The front half of a toy puppy's head, 100,000 a year, meets the back half on an upright plane through the neck's axis; places are (to the side, above the floor), with depth forward of that plane. It turns on a 29.2 mm neck spigot with a rubber friction ring, between a seat 77.5 high and a 33.4 mm flange 81 high, and takes 2.2 mm screws from behind at (±34, 106) and (±9, 148) for the back, at (±8, 123.5) and (±8, 132.5), 17 deep, for a frame that brings a 110 N push from either eye, and at (±22, 101), 12 deep, for a circuit board. A separate muzzle, 77 to 118 high, is screwed on from behind at (±24, 94) against a face 21 deep and sends wires back, two eyes about 22 × 30 sit at 14 to 36 to each side, and ear roots of 38 × 12, their long side sloping down 52° outward, enter across the plane near (±33, 143). A touch foil of 12 × 6 is glued inside the crown, in the middle, 155.5 high and 11 deep.

Everything fastens from behind, so the face can be clean and all bosses can point rearward. That makes it one ABS moulding, drawn forward and back, with a 1.6 mm wall.

The muzzle gets a recess with sloping sides, formed by the cavity, so it drops in and centres itself. Its floor lies 21 mm deep, with two screw holes and a window of 12 by 8 mm for the wires. The board's bosses grow from the back of that floor, with two ribs between them that back the board when plugs are pushed in.

The eye openings run straight through the wall and sit in a sunken band, so the eyes can be loaded from inside. Four bosses between them take the frame and the push on an eye.

Half of the neck's 29.4 mm bore and half of each ear's opening are notches in the rim, so the head closes round neck and ears. A lip 1.2 mm high lines up the rest of the seam, but for the underside, out to 31 mm each side of the neck's axis, and a gap at the crown, where a flat inside takes the touch foil.

The model, in CadQuery:

```python
"""Head front."""

import math
import cadquery as cq

WALL = 1.6  # head and trunk
RIB = 1.2
DRAFT, BOSS_DRAFT = 1.5, 0.7  # degrees
GAP = 0.1  # between mouldings that lie against each other
RUN = 0.2  # play of moulded bearings
LIP_H, LIP_IN = 1.2, 2.8  # locating lip: its height, and the depth of its inner face under the skin
SCREW_L = 8
PILOT_D = 1.75
CLEAR_D = 2.4
BOSS_D = 4.4
WELL_FLOOR = 1.4
HEAD = ((77.5, 0, 0, 0, 0, 2.3), (80, -23.5, 23.5, 31.5, 20.5, 2.4), (86, -35.5, 35.5, 45, 28.5, 2.5), (96, -42.5, 42.5, 47.5, 31.5, 2.7),
        (110, -42.5, 42.5, 40, 30.5, 2.8), (125, -40.5, 40.5, 38, 29.5, 2.9), (139, -36.5, 36.5, 34, 26, 2.9), (151, -25, 25, 26.5, 17, 2.8), (159, 0, 0, 0, 0, 2.5))
SNOUT_L, SNOUT_Y, SNOUT_W, SNOUT_UP, SNOUT_DOWN = 13, 111.5, 18.5, 7, 16  # how far it stands out, its level, and how far it spreads
NECK_D = 34
NECK_SEAT = 77.5
NECK_SPIGOT_D = 29.2
HEAD_FLOOR = 80.5  # the flat inside, under the neck's flange
HEAD_SCREWS = ((-34, 106), (34, 106), (-9, 148), (9, 148))
EYE_ARCH = ((14, 120), (13.5, 126), (14, 132.5), (16, 137.7), (20, 140.7), (24.2, 141.4), (28.6, 139.5), (32.6, 134.2), (35, 126.4), (35.7, 119), (35.8, 113.4))  # front view, as (x, z)
EYE_LID = ((32.3, 112), (28, 111.6), (23, 112.8), (18.5, 115.8))
EYE_SUNK = 0.8
EYE_SURROUND = ((0, 0), (1.8, 0.35), (3, 1.5))  # the sunken band round each eye, and its crest: out from the eye, and up from it
FRAME_Z = 15
FRAME_T = 2
FRAME_SCREWS = ((-8, 123.5), (8, 123.5), (-8, 132.5), (8, 132.5))
MUZZLE = ((0, 117.6), (9.8, 116.7), (15.7, 114.2), (19.7, 111), (23.2, 108), (29.6, 106), (37.7, 103.5), (45, 98.2), (48.7, 90.3), (46, 81.8), (37, 77.3), (25, 77), (13, 77.3), (0, 77.3))
MUZZLE_Z, MUZZLE_APEX, MUZZLE_FLOOR = 39, (100, -11), 21  # the muzzle's seat is a cone through that outline
MUZZLE_SCREWS = ((-24, 94), (24, 94))
EAR_AT, EAR_SLOPE = (46, 150), 52  # middle of the fold as (x, z), and the flap's slope
ROOT_AT, ROOT_W, ROOT_T, ROOT_L = (-2.5, 0), 38, 12, 23  # the root, from the flap to the head
BOARD_Y = 101
BOARD_Z = 12
BOARD_HOLES = 44
CROWN_FLAT = (155.5, 11, 191)


def tan(degrees):
    return math.tan(math.radians(degrees))


def post(at, start, end, d, draft=BOSS_DRAFT):
    """A round post or hole along Z: d across at start, and wider by its draft toward end."""
    length, base, up = end - start, cq.Vector(*at, start), cq.Vector(0, 0, 1)
    if draft:
        return cq.Solid.makeCone(d / 2, d / 2 + length * tan(draft), length, base, up)
    return cq.Solid.makeCylinder(d / 2, length, base, up)


def block(at, start, end, w, h, r=0, draft=BOSS_DRAFT):
    """The same with a rectangular section, w by h, and corners of radius r."""
    more = abs(end - start) * tan(draft)
    wires = []
    for z, grow in ((start, 0), (end, more)):
        x, y = w / 2 + grow, h / 2 + grow
        wire = cq.Wire.makePolygon([cq.Vector(*p, 0) for p in ((-x, -y), (x, -y), (x, y), (-x, y))], close=True)
        if r:
            wire = wire.fillet2D(r + grow, wire.Vertices())
        wires.append(wire.moved(cq.Location(cq.Vector(*at, z))))
    return ruled(*wires)


def grown(points, by):
    """A closed outline, moved outward."""
    turning = sum(a[0] * b[1] - a[1] * b[0] for a, b in zip(points, (*points[1:], points[0])))
    out = []
    for i, p in enumerate(points):
        a, b, c = (cq.Vector(*points[k % len(points)]) for k in (i - 1, i, i + 1))
        before, way = (b - a).normalized(), ((b - a).normalized() + (c - b).normalized()).normalized()
        step = math.copysign(1, turning) * by / max(way.dot(before), 0.7)
        out.append((p[0] + way.y * step, p[1] - way.x * step))
    return out


def loop(points, z=0):
    """A smooth closed curve through the points."""
    return cq.Wire.assembleEdges([cq.Edge.makeSpline([cq.Vector(*p, z) for p in points], periodic=True, parameters=list(range(len(points) + 1)))])


def resampled(points, count=48):
    curve = cq.Edge.makeSpline([cq.Vector(*p) for p in points], periodic=True)
    return [((p := curve.positionAt(k / count)).x, p.y) for k in range(count)]


def cornered(points, corner):
    """A closed outline of two smooth curves, which meet at the first point and at the one numbered corner."""
    runs = points[:corner + 1], [*points[corner:], points[0]]
    return cq.Wire.assembleEdges([cq.Edge.makeSpline([cq.Vector(*p) for p in run], parameters=list(range(len(run)))) for run in runs])


def ruled(*wires):
    return cq.Solid.makeLoft(list(wires), True)


def stations(rows, count):
    """Evenly spaced rows on a smooth curve through the given ones, round at both ends."""
    keys = [*rows, *((s, b, a, -one, -other, *rest) for s, a, b, one, other, *rest in rows[-2:0:-1])]
    pairs = list(zip(keys, keys[1:] + keys[:1]))
    steps = [math.sqrt((q[0] - p[0]) ** 2 + ((q[1] - p[1]) ** 2 + (q[2] - p[2]) ** 2) / 2) for p, q in pairs]
    rates = [[(v - u) / h for u, v in zip(p, q)] for (p, q), h in zip(pairs, steps)]
    slopes = list(rates)
    for i in list(range(len(keys))) * 30:
        a, b = steps[i - 1], steps[i]
        slopes[i] = [(3 * (b * r + a * s) - b * m - a * n) / (2 * (a + b)) for r, s, m, n in zip(rates[i - 1], rates[i], slopes[i - 1], slopes[(i + 1) % len(keys)])]
    out = []
    for i in range(count):
        s, k = sum(steps[:len(rows) - 1]) * (i + 0.35) / (count - 0.3), 0
        while s > steps[k]:
            s, k = s - steps[k], k + 1
        t, h = s / steps[k], steps[k]
        out.append([(1 + 2 * t) * (1 - t) ** 2 * a + t * (1 - t) ** 2 * h * p + t * t * (3 - 2 * t) * b + t * t * (t - 1) * h * q
                    for a, b, p, q in zip(*pairs[k], slopes[k], slopes[k + 1])])
    return out


def snout(x, y):
    spread = (x / SNOUT_W) ** 2 + ((y - SNOUT_Y) / (SNOUT_UP if y > SNOUT_Y else SNOUT_DOWN)) ** 2
    return SNOUT_L * math.exp(-spread ** 1.5)


def net(depth=0):
    """Sections across the face, as points that lie depth under its skin. They reach a little past the parting face."""
    count, across = 72, 36
    turns = [math.pi * j / across for j in range(across + 1)]
    points = []
    for s, a, b, height, _, n in stations(HEAD, count):
        section = []
        for t in turns:
            r = (abs(math.cos(t)) ** n + math.sin(t) ** n) ** (-1 / n)
            rise = r * math.sin(t)
            u = (a + b) / 2 + (b - a) / 2 * r * math.cos(t) * (1 - tan(DRAFT) * rise)
            section.append(cq.Vector(u, s, height * rise + snout(u, s) * rise ** 2))
        points.append(section)
    out = []
    for i, section in enumerate(points):
        before, after, moved = points[max(i - 1, 0)], points[min(i + 1, count - 1)], []
        for j, p in enumerate(section):
            normal = (after[j] - before[j]).cross(section[min(j + 1, across)] - section[max(j - 1, 0)]).normalized()
            q = p - normal * depth
            if j in (0, across):
                q = cq.Vector(q.x, q.y, 0)
            moved.append(q - cq.Vector(0, 0, 0.25 * (1 - math.sin(turns[j])) ** 2))
        if i in (0, count - 1):
            y = moved[across // 2].y
            moved = [cq.Vector(q.x, y, q.z) for q in moved]
        out.append(moved)
    return out


def beyond(plane, reach=400):
    """All that lies under a plane."""
    return cq.Workplane(plane).rect(2 * reach, 2 * reach).extrude(-reach).val()


def dome(depth=0):
    """The solid under the skin of the face, or under the surface that lies depth inside it."""
    wires = [cq.Wire.assembleEdges([cq.Edge.makeSpline(s, parameters=list(range(len(s)))), cq.Edge.makeLine(s[-1], s[0])]) for s in net(depth)]
    return cq.Solid.makeLoft(wires).cut(beyond(cq.Plane.XY()))


def rim(depth, z):
    sections = net(depth)[1:-1]
    return loop(resampled([(p.x, p.y) for p in [s[0] for s in sections] + [s[-1] for s in sections[::-1]]], 60), z)


def lip(gaps):
    """The lip that enters the other half."""
    tongue = ruled(rim(WALL + 2 * GAP, -LIP_H), rim(WALL + GAP, 0))
    return tongue.cut(ruled(rim(LIP_IN - 0.12, -2), rim(LIP_IN - 0.08, 1))).cut(*gaps)


def within_lip(gaps):
    """The wall thickens toward the seam, to carry the lip."""
    return ruled(rim(LIP_IN, -1), rim(LIP_IN + 0.6, 60)).fuse(*gaps)


def pilot(at, level, depth=SCREW_L - WELL_FLOOR + 0.6):
    return post(at, level, level + depth, PILOT_D, -BOSS_DRAFT)


def both_sides(solid):
    return [solid, solid.mirror("YZ")]


def group(*solids):
    """Several solids on one workplane."""
    return cq.Workplane("XY").newObject(solids)


def ear_root(more, start, end):
    """The root, which passes through the head's wall."""
    more -= start * tan(1)
    return block(ROOT_AT, start, end, ROOT_W + 2 * more, ROOT_T + 2 * more, 5 + more, 1)


def ear_windows():
    c, s = math.cos(math.radians(EAR_SLOPE)), math.sin(math.radians(EAR_SLOPE))
    flap = cq.Plane(origin=(-EAR_AT[0], EAR_AT[1], 0), xDir=(-c, -s, 0), normal=(s, -c, 0))
    return both_sides(ear_root(1.5 * GAP, ROOT_L + 1, 5).moved(cq.Location(flap)))


def foil_plane(row):
    """Z points into the head."""
    y, z, heading = row
    return cq.Plane(origin=(0, y, z), xDir=(1, 0, 0), normal=(0, math.cos(math.radians(heading)), math.sin(math.radians(heading))))


def head_room():
    return dome(WALL).cut(beyond(cq.Plane(origin=(0, HEAD_FLOOR, 0), xDir=(1, 0, 0), normal=(0, 1, -tan(1)))))


def neck_seat():
    """The ring under the head that stands on the neck."""
    profile = [(0, NECK_SEAT - 0.45), (NECK_D / 2, NECK_SEAT + 0.1), (NECK_D / 2, HEAD_FLOOR + 1), (0, HEAD_FLOOR + 1)]
    return cq.Workplane("XY").polyline(profile).close().revolve(360, (0, 0, 0), (0, 1, 0)).cut(beyond(cq.Plane.XY()))


def neck_hole():
    return cq.Workplane(cq.Plane(origin=(0, 71, 0), xDir=(0, 0, -1), normal=(0, 1, 0))).circle((NECK_SPIGOT_D + RUN) / 2).extrude(12).val()


def muzzle_seat(more=0, floor=MUZZLE_FLOOR, top=65):
    outline, (y, apex) = resampled([*MUZZLE, *((-x, y) for x, y in MUZZLE[-2:0:-1])], 60), MUZZLE_APEX
    wires = []
    for z in (floor, top):
        share = (z - apex) / (MUZZLE_Z - apex)
        wires.append(loop(grown([(u * share, y + (v - y) * share) for u, v in outline], more), z))
    return ruled(*wires)


def on_face(points, depth):
    """Where points of the front view lie on the face, or depth under it, and the way out there."""
    solid = dome(depth)
    skin = max(solid.Faces(), key=lambda face: face.Area())
    hits = []
    for x, y in points:
        inside = cq.Edge.makeLine(cq.Vector(x, y, 1), cq.Vector(x, y, 100)).intersect(solid)
        hit = cq.Vector(x, y, max(v.Z for v in inside.Vertices()))
        hits.append((hit, skin.normalAt(hit)))
    return hits


def eye_window():
    """Straight through the wall, in a sunken surround."""
    hits, levels = on_face([*EYE_ARCH, *EYE_LID], EYE_SUNK), [[] for _ in EYE_SURROUND]
    for i, (point, normal) in enumerate(hits):
        a, b = (point - hits[i - 1][0]).normalized(), (hits[(i + 1) % len(hits)][0] - point).normalized()
        away = normal.cross(a + b).normalized() * (1 / (a + b).normalized().dot(a))
        for level, (out, up) in zip(levels, EYE_SURROUND):
            level.append((point + away * out + normal * up).toTuple())
    levels = [(x, y, 12) for x, y, _ in levels[0]], *levels, [(x, y, 60) for x, y, _ in levels[-1]]
    return ruled(*(cornered(points, len(EYE_ARCH) - 1) for points in levels))


BOARD_SCREWS = [(s * BOARD_HOLES / 2, BOARD_Y) for s in (-1, 1)]


def head_lip_gaps(more=0):
    """The lip is left out at the neck and the crown."""
    return [block((x, y), -5, 62, w + 2 * more, h + 2 * more, draft=-BOSS_DRAFT) for x, y, w, h in ((0, 76, 62, 24), (0, 158, 20, 16))]


behind = MUZZLE_FLOOR - WALL
room = (
    cq.Workplane(obj=head_room())
    .intersect(group(within_lip(head_lip_gaps())))
    .cut(group(muzzle_seat(WALL + RUN, behind), beyond(foil_plane(CROWN_FLAT))))
    .cut(group(*(post(at, 0, 45, BOSS_D - 0.4) for at in HEAD_SCREWS), *(post(at, FRAME_Z + FRAME_T, 45, BOSS_D - 0.2) for at in FRAME_SCREWS),
               *(post(at, BOARD_Z, behind + 0.5, BOSS_D) for at in BOARD_SCREWS),
               *(block((s * 9, BOARD_Y), BOARD_Z, behind + 0.5, RIB + 0.2, 18) for s in (-1, 1))))  # bosses, and ribs behind the board's sockets
)
shell = (
    cq.Workplane(obj=dome())
    .union(neck_seat())
    .cut(room)
    .union(group(lip(head_lip_gaps(0.3))))
    .cut(group(muzzle_seat()))
    .cut(group(*both_sides(eye_window())))
    .cut(group(*ear_windows(), neck_hole()))
    .cut(group(*(pilot(at, 0, 11) for at in HEAD_SCREWS), *(pilot(at, FRAME_Z + FRAME_T, 11) for at in FRAME_SCREWS), *(pilot(at, BOARD_Z) for at in BOARD_SCREWS)))
    .cut(group(*(post(at, behind - 1, MUZZLE_FLOOR + 1, CLEAR_D, 0) for at in MUZZLE_SCREWS), block((0, BOARD_Y), behind - 1, MUZZLE_FLOOR + 1, 12, 8, 2)))
)

result = shell
```
